- Drive wheel for the rubber track of a pool cleaner; 100,000 a year.
- Datum: the wheel's axis and its inboard face, mm.
- Driven by a 12-tooth pinion, module 1, 20°, 13.6 across its tips, on a shaft that reaches 10 in. At 38 from the axis, and parallel to it, it must drive the wheel one way; shifted to 34, where the shaft leans 1.9° toward the axis, the other way. Tooth load up to 146 N at stall.
- Bearings, 24 outside: 5 wide from 1, and 6 wide from 35.5.
- Track: its band lies at radius 50.5. Lugs 2.7 deep stand 45 to a turn, from 11 to 36. It pulls 60 N on the wheel and must not walk outward.
- A cap that doesn't turn, 36 across, sits from 44 outward.
- Room across: 49.
- A drop puts 150 N on the rim. Chlorinated water and grit; no grease.

The two pinion positions fix the gearing. At 38 mm the wheel needs a ring of 88 inward teeth, at 34 mm one of 56 outward teeth. Their tips are 14.4 mm apart and the pinion is 13.6 mm across, so it is free of one ring before it meets the other. With 58 teeth on the inner ring the gap would be 13.4 mm, and the pinion would lock both.

Acetal runs wet without grease and hardly swells. At 146 N spread evenly over 10 mm the inner ring's teeth see about 35 MPa. The shifted shaft's lean crowds the load toward the pinion's tip: if it fell to nothing at the wheel's face, the peak would be 70 MPa, about where acetal yields, so a stall in reverse has yet to be tried. Beyond the pinion's reach the gaps between the inner ring's teeth are half filled, which stiffens them.

Both rings, 45 cogs and the hub come out of one mould. The cogs are 2.7 mm high, like the lugs that they drive. Outboard of them a plain land 10 mm wide stops the lugs from walking off. The bearings press in by 0.08 mm against shoulders. A dished web with 12 spokes joins hub and rim.

The part in CadQuery (millimetres):

```python
"""Rear wheel."""

import math
import cadquery as cq

WALL = 2.5
FINE_DRAFT = 0.6
TOOTH_DRAFT = 0.5
PRESS = 0.08  # on the diameter of what is pressed into a moulded bore
LEAD_IN = 0.6
REAR_R = 50.5
WHEEL_W = 46.5
LAND_W = 10
REAR_SPOKES = 12
SPOKE_DRAFT = 7
REAR_COGS = 45
COG_HEIGHT = 3
COG_FROM = 10
CAP_R, CAP_SEAT, CAP_GAP = 18, 44, 0.6
BEARING_D = 24
INNER_BEARING = (15, 5, 1)  # 6802: bore, width, place in the hub
OUTER_BEARING = (12, 6, 35.5)  # 6901
MODULE, PRESSURE_ANGLE, BACKLASH = 1, 20, 0.24
ADDENDUM, DEDENDUM, ROOT_ROUND = 0.8, 1.2, 0.35
OUTER_RING = 88
INNER_RING = 56
PINION_W = 12


def polar(radius, degrees):
    return radius * math.cos(math.radians(degrees)), radius * math.sin(math.radians(degrees))


def slope(degrees):
    return math.tan(math.radians(degrees))


def turned(*corners):
    """A solid of revolution about z through corners (r, z)."""
    return cq.Workplane("XZ").polyline(corners).close().revolve(360, (0, 0, 0), (0, 1, 0))


def teeth(count, inward=False, stock=0.0):
    """An involute gear with a tooth on +u. inward: the hole of a ring gear, with a gap on +u. stock grows it all round."""
    pitch = MODULE * count / 2
    base = pitch * math.cos(math.radians(PRESSURE_ANGLE))
    tip = pitch + (DEDENDUM if inward else ADDENDUM) + stock
    root = pitch - (ADDENDUM if inward else DEDENDUM) + stock
    half = math.pi * MODULE / 4 + (BACKLASH if inward else -BACKLASH) / 4 + stock * pitch / base

    def flank(radius):
        roll, roll_0 = math.acos(base / max(radius, base)), math.radians(PRESSURE_ANGLE)
        return math.degrees(half / pitch + math.tan(roll_0) - roll_0 - math.tan(roll) + roll)

    low = root if inward else root + ROOT_ROUND
    foot = base if base - low > 0.3 else low
    heel = flank(foot) * foot / low  # below the involute the flanks run parallel
    radii, step, edges = (foot, (foot + tip) / 2, tip), 360 / count, []
    line, arc = cq.Edge.makeLine, cq.Edge.makeThreePointArc
    for centre in (step * k for k in range(count)):
        up = [cq.Vector(*polar(r, centre - flank(r))) for r in radii]
        down = [cq.Vector(*polar(r, centre + flank(r))) for r in radii[::-1]]
        start, end = cq.Vector(*polar(low, centre - heel)), cq.Vector(*polar(low, centre + heel))
        edges += [line(start, up[0])] if foot > low else []
        edges += [arc(*up), arc(up[2], cq.Vector(*polar(tip, centre)), down[0]), arc(*down)]
        edges += [line(down[2], end)] if foot > low else []
        edges.append(arc(end, cq.Vector(*polar(root, centre + step / 2)), cq.Vector(*polar(low, centre + step - heel))))
    return cq.Wire.assembleEdges(edges)


def dish(radius, depth, sunk=0.0):
    """All that lies inboard of a wheel's dished web, whose face is lowered by sunk."""
    r0, r1, z0, z1 = CAP_R + 2.5 - sunk, radius - 3.9, CAP_SEAT - sunk * 0.4, WHEEL_W - depth - sunk
    return (
        cq.Workplane("XZ")
        .moveTo(r1, z1)
        .lineTo(radius + 1, z1)
        .lineTo(radius + 1, -1)
        .lineTo(0, -1)
        .lineTo(0, z0)
        .lineTo(r0, z0)
        .threePointArc((0.6 * r0 + 0.4 * r1, 0.32 * z0 + 0.68 * z1), (r1, z1))
        .close()
        .revolve(360, (0, 0, 0), (0, 1, 0))
    )


def wheel(radius, cogs, spokes, depth):
    """Built along z from its inboard face."""
    base, land, rim, ring = radius - COG_HEIGHT, WHEEL_W - LAND_W, radius - 3.9, CAP_R + 2.5
    seat, (_, inner_w, inner_at), (_, outer_w, outer_at) = (BEARING_D - PRESS) / 2, INNER_BEARING, OUTER_BEARING

    web = (
        dish(radius, depth)
        .intersect(cq.Workplane("XY").circle(rim + 0.5).extrude(WHEEL_W))
        .cut(dish(radius, depth, WALL))
    )
    tread = (
        turned((base - 2.2, 0), (base - 0.2, 0), (base + 0.2, land), (radius, land), (radius - 0.12, WHEEL_W),
               (rim + 0.6, WHEEL_W), (rim + 0.2, WHEEL_W - 0.4),
               (rim - 0.1, WHEEL_W - depth - 1), (base - 2.55, WHEEL_W - depth - 2))
        .faces(">Z")
        .edges(cq.selectors.RadiusNthSelector(-1))
        .fillet(1)
    )

    half = 180 / spokes
    near, far = polar(ring + 0.2, half - math.degrees(1.9 / ring)), polar(radius + 3, half - math.degrees(0.2 / radius))
    pocket = (
        cq.Sketch()
        .polygon([(far[0], -far[1]), far, near, (near[0], -near[1]), (far[0], -far[1])])
        .vertices("<X")
        .fillet(2.9)
    )
    scoop = (
        cq.Workplane("XY", origin=(0, 0, WHEEL_W))
        .placeSketch(pocket)
        .extrude(-depth - 2, taper=SPOKE_DRAFT)
        .val()
    )
    ribs = (
        cq.Workplane("XZ")
        .moveTo(rim + 0.5, WHEEL_W - 0.8)
        .lineTo(rim + 0.5, 10)
        .lineTo(CAP_R + 1, 10)
        .lineTo(CAP_R + 1, WHEEL_W - 0.6)
        .lineTo(ring, WHEEL_W - 0.6)
        .sagittaArc((rim + 0.5, WHEEL_W - 0.8), -0.12 * (rim - ring))
        .close()
        .revolve(360, (0, 0, 0), (0, 1, 0))
        .cut(dish(radius, depth, 1))
        .cut(cq.Workplane("XY").polarArray(0, 0, 360, spokes).eachpoint(lambda loc: scoop.moved(loc)))
    )

    top, floor, recess = outer_at + outer_w + 0.1, CAP_SEAT - CAP_GAP, CAP_R + CAP_GAP
    well = turned((0, 0), (seat + 1, 0), (seat + 1, floor), (recess, floor), (recess, WHEEL_W), (0, WHEEL_W))
    # The wheel stands between its bearings on two shoulders
    bore = [(seat + LEAD_IN, floor), (seat, top - 0.1), (seat, outer_at), (seat - 1.3, outer_at), (seat - 1, inner_at + inner_w),
            (seat, inner_at + inner_w), (seat, inner_at), (seat + LEAD_IN, -0.6)]
    hub = turned((seat + 2.1, -0.6), (seat + 2.5, top - 0.6), (recess + 1.7, top - 0.6), (recess + 1.7, WHEEL_W - 0.6),
                 (recess + 0.1, WHEEL_W - 0.6), (recess, floor), *bore)

    # Cogs that drive the track by its lugs
    cog = cq.Solid.makeLoft(
        [
            cq.Wire.makePolygon(
                [cq.Vector(base - 1, -w - 0.55, z), cq.Vector(r, -w, z), cq.Vector(r, w, z), cq.Vector(base - 1, w + 0.55, z)],
                close=True,
            )
            for z, r, w in ((COG_FROM, radius - 0.4, 0.6), (land, radius - 0.1, 0.85))
        ],
        True,
    )
    return (
        web.union(tread)
        .union(ribs)
        .cut(well)
        .union(hub)
        .union(cq.Workplane("XY").polarArray(0, 180 / cogs, 360, cogs).eachpoint(lambda loc: cog.moved(loc)))
    )


depth = 16
deep = WHEEL_W - depth
outer_teeth = cq.Solid.makeLoft(
    [
        teeth(OUTER_RING, True, 0.04),
        teeth(OUTER_RING, True, 0.04 - deep * slope(TOOTH_DRAFT)).translate(cq.Vector(0, 0, deep)),
    ],
    True,
)
# The reversing ring; beyond the pinion's reach its gaps are half filled, which stiffens the teeth
high, toothed = deep + 7, PINION_W + 0.5
inner_teeth = cq.Solid.makeLoft(
    [teeth(INNER_RING, False, z * slope(TOOTH_DRAFT) - 0.04).translate(cq.Vector(0, 0, z)) for z in (0, high)],
    True,
)
filling = (
    cq.Workplane("XY", origin=(0, 0, toothed))
    .circle(MODULE * INNER_RING / 2)
    .extrude(high - toothed, taper=-TOOTH_DRAFT)
)
rings = (
    cq.Workplane("XY")
    .circle(REAR_R - 3.5)
    .extrude(deep)
    .cut(outer_teeth)
    .union(inner_teeth)
    .union(filling)
    .cut(cq.Workplane("XY").circle((MODULE * INNER_RING - 5.6) / 2).extrude(high, taper=FINE_DRAFT))
    .intersect(dish(REAR_R, depth, 1.2))
)

result = wheel(REAR_R, REAR_COGS, REAR_SPOKES, depth).union(rings)
```
